The power transistors of a motor drive heat a circuit board, and the aluminium plate below it is the place to send that heat. Your part is the bridge between them.

Take the plate's top as z = 0. The plate is 6 mm thick there and has a Ø4 hole for this part, 47.1 mm from the motor axis. The board's underside is at z = 18. Under the transistors it carries a soft insulating pad, Ø19 and 3 mm thick, with 6 W/mK.

A brake part turns about the motor axis, 39 mm in radius, between z = 3.3 and 4.5; keep at least 1.5 mm from it. The whole path should stay under 4 K per watt. It carries no load besides the pad's light pressure. Two are needed per robot, 8,000 a year.

The pad is the main resistance: 3 mm at 6 W/mK over Ø19 is 1.8 K/W. So the post's top is as wide as the pad and stands at z = 15.5, which squeezes the pad to 2.5 mm and 1.5 K/W. A top at z = 15 is too low: the gap is then 3 mm, like the pad, so nothing presses the pad on, and one that comes 0.3 mm thin leaves an air gap of some 40 K/W.

A straight Ø19 post would reach in to 37.6 mm from the motor axis and hit the turning brake part. I neck it to Ø12 up to z = 7, which leaves 2.1 mm beside the brake, and then widen it with a 45° cone. The neck adds only about 0.4 K/W in 6061-T6. With the pad squeezed, the whole comes to some 2.1 K/W plus the contact faces.

A Ø4.02 spigot, 5 mm long, presses into the plate and needs no screw. The shoulder round it sits flat on the plate and passes most of the heat. All of it is round, so it is turned from bar and parted off in one go.

The part in FreeCAD (millimetres):

```python
"""Large heat post. Leads the transistors' heat from a gap pad, which it squeezes, into the aluminium plate, at 2 to 4 K a watt; its neck clears the turning brake part."""

import FreeCAD as App
import Part
from FreeCAD import Vector

heat_r, heat_neck_r = 9.5, 6
DOWEL_FIT = 0.01
CLUTCH_Z = 1.3
WASHER_T = 1.5
LINING_T = 0.5
CLUTCH_SHIM = 0.5
STAR_T = 1.2
STAR_Z = CLUTCH_Z + WASHER_T + LINING_T
CLUTCH_SHIM_Z = STAR_Z + STAR_T + LINING_T + WASHER_T
CLUTCH_SPRING_Z = CLUTCH_SHIM_Z + CLUTCH_SHIM
BOARD_Z = 18
HEAT_PAD, HEAT_SPIGOT_R, HEAT_SPIGOT = 3, 2, 5
HEAT_SQUEEZE = 0.5  # presses the pad on, even one that comes 0.3 thin


def section(points):
    """A closed outline through (r, z)."""
    corners = [Vector(r, 0, z) for r, z in points]
    return Part.Face(Part.makePolygon(corners + corners[:1]))


spigot, top = HEAT_SPIGOT_R + DOWEL_FIT, BOARD_Z - HEAT_PAD + HEAT_SQUEEZE
chamfer = 0.3
post = section([(0, -HEAT_SPIGOT), (spigot - chamfer, -HEAT_SPIGOT), (spigot, -HEAT_SPIGOT + chamfer), (spigot, 0),
                (heat_neck_r, 0), (heat_neck_r, CLUTCH_SPRING_Z),
                (heat_r, CLUTCH_SPRING_Z + heat_r - heat_neck_r), (heat_r, top), (0, top)])

result = post.revolve(Vector(0, 0, 0), Vector(0, 0, 1), 360)
Part.show(result)
```
